A robotic mower's battery and electronics lie in a tub that must stay dry under a hose. This part closes it and carries the outer cover. Positions are x from the centre line and y forward from the rear axle; heights are above the tub's rim.

- The opening is 78 mm wide from y 431 to 79, then 264 mm wide to y −113, with a flat flange round it that reaches 18 mm out from its edge.
- A 3 mm rubber cord in the flange stands 0.6 mm proud.
- 4.2 mm screws: (±52; 410, 330, 235, 140), (±105, 92), (±145; 40, −70), (±55, −126). Locating pegs, 4 mm: (±145, −15).
- The M5 screws that carry the cover need threads at (±22, 303), height 39, and (±72, −59), height 58. Carrying the mower puts 200 N through them, in any direction.
- On the centre line: M12 socket at y 215, M12 × 1.5 vent at 255, SMA socket at 365.
- 2,000 a year.

The seal decides the material. A 580 mm long flange has to lie flat on a cord squeezed by only 0.6 mm, and unfilled ABS shrinks little and evenly, where a glass-filled nylon tends to warp. Injection moulding gives the posts, ribs and sealing face together.

The flange is a flat 3 mm plate, held by 16 screws no more than about 110 mm apart along the sides. Inside it the roof steps up to 9 mm above the rim, which stiffens it, and three ribs cross the wide part underneath.

Four hollow posts rise to the M5 screws, each with a seat for a hot-set M5 insert. They lean in by 4° and are cored from below, so their walls stay near 2.5 mm and don't sink. If the two tall posts take all 200 N sideways, each root sees 100 N × 49 mm on a 20 mm tube: about 9 MPa. The 3 mm roof round that root would be too weak alone, though: the same moment would bend it at 6 × 4,900 / (2π × 10 × 3²), about 52 MPa, and ABS yields at about 45. So ribs 20 mm high and 2 mm thick at the root stand on top of the roof and tie each tall post, lengthways and across, to the edges of the wide part. The most any of them takes is 141/198 of the moment, on the long side of a lengthways one: 3,490 N·mm. With a 20 mm strip of roof its section modulus is about 220 mm³, which makes about 16 MPa.

The vent gets a thickened, tapped boss; the sockets clamp on the plain roof.

The model, in FreeCAD:

```python
"""Lid. The origin lies on the ground under the rear axle: y points backward, against the brief's, and the tub's rim is at z = 185."""

import math
import FreeCAD as App
import Part
from FreeCAD import Vector

SIDES = (1, -1)  # left, right
WALL = 3.0
THIN = 2.5
DRAFT = 1.5
RECESSES = [(s * 72, y, z) for y, z in ((-303, 232), (59, 246)) for s in SIDES]  # where the outer cover is screwed down: x, y and the height its screw heads rest at
ANTENNA_Y = -383
TUB_RIM = 185
LID_TOP = 194
KEEL_X = 42
KEEL_NOSE = -434
TUB_X = 135
TUB_FRONT = -82
TUB_BACK = 116
TUB_FLANGE = 15
LID_SCREWS = [(s * x, y) for s in SIDES for x, y in [*((KEEL_X + 10, y) for y in (-410, -330, -235, -140)), (105, TUB_FRONT - 10), (TUB_X + 10, -40), (TUB_X + 10, 70), (55, TUB_BACK + 10)]]
LID_PEGS = [(s * (TUB_X + 10), 15) for s in SIDES]
PEG_D = 4
KEY_THREAD = 12
SMA_THREAD = 6.35
KEY_SOCKET = (0, -215)
ANTENNA_SOCKET = (0, ANTENNA_Y + 18)
VENT_AT = (0, -255)
COVER_BAR_T, COVER_BAR_X = 5, 22


def tan(degrees):
    return math.tan(math.radians(degrees))


def both_sides(half):
    """An outline that is symmetric about x = 0, from its left half."""
    return half + [(-x, y, r) for x, y, r in reversed(half) if x]


def outline(corners, inset=0.0, z=0.0):
    """A closed wire through anticlockwise corners (x, y, radius), moved in by inset."""
    arcs = []
    for k, (x, y, r) in enumerate(corners):
        here = Vector(x, y, z)
        into = (here - Vector(*corners[k - 1][:2], z)).normalize()
        out = (Vector(*corners[(k + 1) % len(corners)][:2], z) - here).normalize()
        turn = math.atan2(into.cross(out).z, into.dot(out))
        inward = Vector(-into.y - out.y, into.x + out.x, 0).normalize()
        here = here + inward * (inset / math.cos(turn / 2))
        r = max(r - math.copysign(1, turn) * inset, 0.5)
        reach = r * abs(math.tan(turn / 2))
        arcs.append((here - into * reach, here + inward * math.copysign(r / math.cos(turn / 2) - r, turn), here + out * reach))
    edges = []
    for k, arc in enumerate(arcs):
        edges.append(Part.LineSegment(arcs[k - 1][2], arc[0]).toShape())
        edges.append(Part.Arc(*arc).toShape())
    return Part.Wire(edges)


def Slab(corners, z0, z1, inset=0.0, draft=DRAFT):
    """An outline raised (or sunk) from z0 to z1, leaning in by its draft."""
    foot = outline(corners, inset, z0)
    top = outline(corners, inset + abs(z1 - z0) * tan(draft), z1)
    return Part.makeLoft([foot, top], True, True)


def Post(at, d, z0, z1, draft=1.0):
    """A boss, pin or hole from z0 to z1: d at z0, narrowing by its draft."""
    foot, way, h = Vector(*at, z0), Vector(0, 0, z1 - z0), abs(z1 - z0)
    if draft:
        return Part.makeCone(d / 2, d / 2 - h * tan(draft), h, foot, way)
    return Part.makeCylinder(d / 2, h, foot, way)


def Round(at, d, z0, z1):
    """A plain cylinder from z0 to z1."""
    return Post(at, d, z0, z1, 0)


def Rib(a, b, z0, z1, t=2.4, draft=0.7):
    """A drafted rib from a to b, t thick at its root z0."""
    run, lean = Vector(*b, 0) - Vector(*a, 0), abs(z1 - z0) * tan(draft)
    wires = []
    for u, w, z in ((0, t / 2, z0), (lean, t / 2 - lean, z1)):
        points = [Vector(u, -w, z), Vector(run.Length - u, -w, z), Vector(run.Length - u, w, z), Vector(u, w, z)]
        wires.append(Part.makePolygon(points + points[:1]))
    rib = Part.makeLoft(wires, True, True)
    turn = App.Rotation(Vector(0, 0, 1), math.degrees(math.atan2(run.y, run.x)))
    return rib.transformed(App.Placement(Vector(*a, 0), turn).toMatrix())


TUB = both_sides([(KEEL_X, KEEL_NOSE, 12), (KEEL_X, TUB_FRONT, 18), (TUB_X, TUB_FRONT, 12), (TUB_X, TUB_BACK, 18)])
INSERT_HOLE = 9


def insert_hole(at, size, mouth, way):
    return Round(at, size + 0.96, mouth, mouth + way * INSERT_HOLE)


BAR_SEAT = RECESSES[0][2] - WALL - COVER_BAR_T
LID_POSTS = [(s * COVER_BAR_X, RECESSES[0][1], BAR_SEAT) for s in SIDES] + [(x, y, z - WALL) for x, y, z in RECESSES[2:]]
VENT_THREAD = 12  # pitch 1.5


def lid(undersize):
    """The lid, with its vent's hole that much under the thread."""
    shell = Slab(TUB, TUB_RIM, TUB_RIM + WALL, -TUB_FLANGE)
    shell = shell.fuse(Slab(TUB, TUB_RIM + 1, LID_TOP, 0.2, draft=5)).removeSplitter()
    shell = shell.cut(Slab(TUB, TUB_RIM, LID_TOP - WALL, WALL, draft=5))

    added, holes = [], []
    x, y, _ = LID_POSTS[2]  # ribs on the roof lead the tall posts' bending to its edges; the posts' cores are cut after them
    for s in SIDES:
        added.append(Rib((s * x, TUB_FRONT + 2), (s * x, TUB_BACK - 2), LID_TOP - 1, LID_TOP + 20, 2))
    added.append(Rib((-TUB_X + 2, y), (TUB_X - 2, y), LID_TOP - 1, LID_TOP + 20, 2))
    for x, y, top in LID_POSTS:
        added.append(Post((x, y), 13 + 2 * (top - LID_TOP + 1) * tan(4), LID_TOP - 1, top, draft=4))
        holes.append(Post((x, y), 8 + 2 * (top - LID_TOP + WALL) * tan(4), LID_TOP - WALL, top - INSERT_HOLE - THIN, draft=4))
        holes.append(insert_hole((x, y), 5, top, -1))
    for y in (-35, 25, 85):
        added.append(Rib((-TUB_X + 2, y), (TUB_X - 2, y), LID_TOP - 2, TUB_RIM + 0.5, 2))
    added.append(Post(VENT_AT, VENT_THREAD + 6, LID_TOP - 1, LID_TOP - 8))
    holes.append(Round(VENT_AT, VENT_THREAD - undersize, LID_TOP - 8, LID_TOP))
    for d, places in ((4.6, LID_SCREWS), (PEG_D + 0.3, LID_PEGS), (KEY_THREAD + 0.2, [KEY_SOCKET]), (SMA_THREAD + 0.15, [ANTENNA_SOCKET])):
        for at in places:
            holes.append(Round(at, d, TUB_RIM, LID_TOP))
    return shell.multiFuse(added).removeSplitter().cut(holes).removeSplitter()


result = lid(0)
Part.show(result)
```
